Needed: the rear cap of a switch drum on a small actuator, 20,000 a year. It seats on the end of a 4.8 mm boss with a 1.75 mm pilot for a 2.2 × 6.5 mm tapping screw (head 4.2 × 1.8 mm); counted forward from that end, the boss meets a 9.2 mm post at 4.1 mm and the drum, 18.2 mm outside, stops at 7.0 mm, and the cap must leave a 3.8 mm slot there. Nuts 4.6 mm wide, 4.9 to 7.5 mm from the axis, reach back to 2.0 mm and pull outward on the cap's edge with about 200 N when the switch holders are clamped, and those holders slide round over the outside as far back as the boss's end and, once clamped, press inward on it over the nuts.

The cap is a shallow cup, because its edge has two jobs: it is the rear side of the slot and the rail for the nuts. The rim comes 3.2 mm forward of the seat, which leaves the 3.8 mm slot and covers 1.2 mm of each nut. Its wall is about 1.6 mm thick, and its outside carries on the drum's taper so the holders slide over both.

A 7.2 mm hub with a 4.9 mm socket fits over the boss for 2.5 mm and centres the rim. It stops 1.6 mm short of the post, so the cap seats only on the boss's end.

The screw head sits in a 4.6 mm recess, 2 mm deep, and stays below the surface. That leaves 1.3 mm under the head and 5.2 mm of screw in the boss. The rim could not take the nut's pull alone: 200 N acting 4.3 mm above the cup's floor, spread over some 13 mm of wall, would bend it to about 155 MPa, and PBT-GF30 breaks at about 130 MPa. But the clamped holder presses on the same piece of wall from outside, so it is squeezed and hardly bent: 200 N on about 0.9 × 4 mm is 55 MPa, which it bears. The outside has no seam groove, and its taper runs unbroken from the rim to the rear face: a groove even 0.25 mm deep would lock the cap in a mould that opens along the axis, and glass-filled PBT is too brittle to be sprung out.

CAD program (build123d, mm):

```python
"""End cover. A cup whose rim is the slot's rear edge. Origin on the face that meets the boss's end, Z forward.
Levels named Z_... count from the actuator's mounting face, 63.7 mm forward of that origin."""

from math import radians, tan
from build123d import *

BODY_L = 20
EDGE = 0.5
LEAD_IN = 0.3
ADJUSTER_L = 18
Z_COVER = -BODY_L - ADJUSTER_L
UNIT_L = 29
FLANGE_T = 4
COVER_DRAFT = 0.5
DRUM_D = 18.5
DRUM_WALL = 1.6
Z_SLOT, SLOT_W = -58.6, 3.8  # between the two covers, open all round
BOSS_D = 4.8
CAP_T, CAP_WALL, CAP_HUB_D, CAP_HUB_L, CAP_PLAY = 3.3, 1.5, 7.2, 2.5, 0.1
CAP_RECESS_D, CAP_RECESS_DEPTH, CAP_HOLE = 4.6, 2, 2.4
Z_CAP = Z_COVER - UNIT_L + CAP_T


def slope(angle):
    return tan(radians(angle))


def outline(points, plane=Plane.XY):
    """A closed sketch through (u, v) points; a third number rounds that corner."""
    area = sum(a[0] * b[1] - a[1] * b[0] for a, b in zip(points, points[1:] + points[:1]))
    with BuildSketch(plane) as sketch:
        Polygon(*[p[:2] for p in (points if area > 0 else points[::-1])], align=None)
        for u, v, radius in (p for p in points if len(p) == 3):
            fillet(sketch.vertices().sort_by_distance((u, v, 0))[0], radius)
    return sketch.sketch


def section(points):
    """Half a section, as (radius, z), to revolve about Z."""
    return outline(points, Plane.XZ)


def drum_r(z):
    """The drum's outer radius at a level counted like Z_..."""
    return DRUM_D / 2 + (z - Z_COVER + FLANGE_T) * slope(COVER_DRAFT)


NUT_R = drum_r(Z_SLOT) - DRUM_WALL
CAP_RIM = Z_SLOT - SLOT_W / 2 - Z_CAP

socket, hub, floor, seat = (BOSS_D + CAP_PLAY) / 2, CAP_HUB_D / 2, CAP_WALL - CAP_T, CAP_RECESS_DEPTH - CAP_T
r = lambda z: drum_r(Z_CAP + z)
with BuildPart() as part:
    revolve(section([(CAP_HOLE / 2, 0), (socket, 0), (socket, CAP_HUB_L - LEAD_IN), (socket + LEAD_IN, CAP_HUB_L), (hub, CAP_HUB_L),
                     (hub + 0.05, floor, LEAD_IN), (NUT_R - 0.04, floor, LEAD_IN), (NUT_R + 0.01, CAP_RIM - LEAD_IN), (NUT_R + LEAD_IN, CAP_RIM),
                     (r(CAP_RIM), CAP_RIM, LEAD_IN),
                     (r(-CAP_T), -CAP_T, EDGE), (CAP_RECESS_D / 2 + 0.05, -CAP_T), (CAP_RECESS_D / 2, seat), (CAP_HOLE / 2, seat)]), Axis.Z)

result = part.part
```
